As a 6.35 mm pitch roller chain in a duct crawler wears, this piece presses on its upper run, midway between 13-tooth sprockets 123.7 mm apart, and must take up at least 1.3 mm of slack. Its datum lies on the side wall, level with the top of the new chain's plates: the wall has M3 threads at ±16, 10 up, for screws with 9 mm washers, the chain's middle runs 5.6 mm from the wall with plates 6.4 mm wide overall, and the box's lid begins 26.7 mm up. The chain may pull 226 N and so push back with about 88 N; 240 pieces a year, greased and reset by hand.

I choose acetal because the chain's plates slide on it all the time, and it wears before they do. At 240 a year it is milled from plate.

Pushing the run down 8 mm at its middle takes up about 1.5 mm of chain, so the two slots give 8 mm of travel. The shoe has a flat of 40 mm with an 8 mm ramp at each end, so that links run on without catching. It reaches 9.5 mm from the wall and covers both rows of plates.

Above the shoe the piece thins to a 5 mm foot, which leaves room for the screw heads. The height of 23 mm follows from the washers: at one end of the travel they clear the shoe by 1.5 mm, at the other they still lie 0.5 mm inside the upper edge. Only friction under the screws holds the 88 N, so they must be tightened well.

The part in OpenSCAD (millimetres):

```openscad
// Chain slipper. Origin: middle of the shoe's edge on the side plate; y is up, z inward.

$fn = 96;
eps = 0.01;

CLEARANCE = 3.4;  // M3
SLIPPER_L = 56;
SLIPPER_H = 23;
SLIPPER_W = 9.5;
SHOE_H = 4;
SHOE_RAMP = [8, 2];  // run, rise
SLIPPER_FOOT = 5;
SLIPPER_SCREWS = [-16, 16];
SLIPPER_SCREW_H = 10;
SLIPPER_TRAVEL = 8;

module slipper_outline() {
    run = SHOE_RAMP[0];
    rise = SHOE_RAMP[1];
    half = SLIPPER_L / 2;
    polygon([
        [run - half, 0], [half - run, 0], [half, rise],
        [half, SLIPPER_H], [-half, SLIPPER_H], [-half, rise]
    ]);
}

module screw_slot() {
    hull()
        for (y = [0, SLIPPER_TRAVEL])
            translate([0, y]) circle(d = CLEARANCE);
}

module slipper() {
    difference() {
        linear_extrude(SLIPPER_W) slipper_outline();

        translate([-SLIPPER_L / 2 - eps, SHOE_H, SLIPPER_FOOT])
            cube([SLIPPER_L + 2 * eps, SLIPPER_H, SLIPPER_W]);

        for (x = SLIPPER_SCREWS)
            translate([x, SLIPPER_SCREW_H, -eps])
                linear_extrude(SLIPPER_FOOT + 2 * eps) screw_slot();
    }
}

slipper();
```
